This is one of the facing guide rails of a crossed-roller stage; 1,200 are needed a year. Rollers of 3 mm diameter and 2.8 mm length, crossed at 45 degrees to either side, roll in an upright plane that serves as datum, their centres 4 mm above the rail's seat. A 1 mm thick cage runs there between two rails. The seat's shoulder is 9 mm from the datum (9.3 mm for one rail in four, which set screws push at mid-height), and its ten M3 threads lie 5.5 mm from the datum at 25 mm pitch. Seat and shoulder are 250 mm long. A toothed rack is bonded on top of the rail, so screw heads must lie below that face, and a 3 mm long plastic sleeve of 6.1 mm diameter presses in round each end screw's head. Each rail carries about 70 N (half of a 100 N payload and 4 kg of moving parts) plus preload, in clean dry air, and must stay straight to micrometres.

Rolling line contact and micrometre straightness call for hard, ground steel: 100Cr6 at about 60 HRC. I saw it from drawn profile, drill it while soft, then harden and grind it.

The section runs from 0.7 to 9 mm behind the roller plane and is 8 mm high, which puts the groove at mid-height. Two facing rails leave 1.4 mm, so the cage has 0.2 mm on each side. The groove is a 90 degree V that touches the 3 mm rollers on their flanks. A slot 0.5 mm wide at its root gives the grinding wheel somewhere to run out.

Ten 3.4 mm holes leave 1.5 mm of steel to that slot, but the floors of their counterbores come within 0.7 mm of it, and each stays within 0.8 mm for about 2.5 mm along the rail. Their counterbores, 6 mm wide and 3.1 mm deep, sink an M3 head below the rack and give the 6.1 mm sleeve a press fit. They leave only 0.5 mm to the rail's back, a thin spot that I accept: the set screws press mostly below it, where 1.8 mm of steel backs onto the screw hole.

CAD program (OpenSCAD, mm):

```openscad
// Rail.

$fn = 96;

eps = 0.01;

CLEAR = 3.4;      // M3
HEAD_ROOM = 6;    // M3

LENGTH = 250;
RAIL_FACE = 0.7;
RAIL_BACK = 9;
RAIL_H = 8;
RAIL_HOLE_Y = 5.5;
RAIL_PITCH = 25;
RAIL_XS = row(10, RAIL_PITCH);
ROLLER_D = 3;
VEE_RELIEF_W = 0.5;
VEE_RELIEF_Y = 2.3;
RAIL_SUNK = 3.1;

function row(count, pitch) = [for (i = [0 : count - 1]) (i - (count - 1) / 2) * pitch];

module profile() {
    difference() {
        translate([RAIL_FACE, -RAIL_H / 2])
            square([RAIL_BACK - RAIL_FACE, RAIL_H]);
        rotate(45)
            square(ROLLER_D, center = true);
        translate([0, -VEE_RELIEF_W / 2])
            square([VEE_RELIEF_Y, VEE_RELIEF_W]);
    }
}

// A counterbored through hole, its mouth at the origin, facing up.
module screw_hole(d, depth, head_d, sunk) {
    translate([0, 0, -depth - eps])
        cylinder(d = d, h = depth + 2 * eps);
    translate([0, 0, -sunk])
        cylinder(d = head_d, h = sunk + eps);
}

module rail() {
    difference() {
        rotate([90, 0, 90])
            linear_extrude(height = LENGTH, center = true)
                profile();
        // rail screws
        for (x = RAIL_XS)
            translate([x, RAIL_HOLE_Y, RAIL_H / 2])
                screw_hole(CLEAR, RAIL_H, HEAD_ROOM, RAIL_SUNK);
    }
}

rail();
```
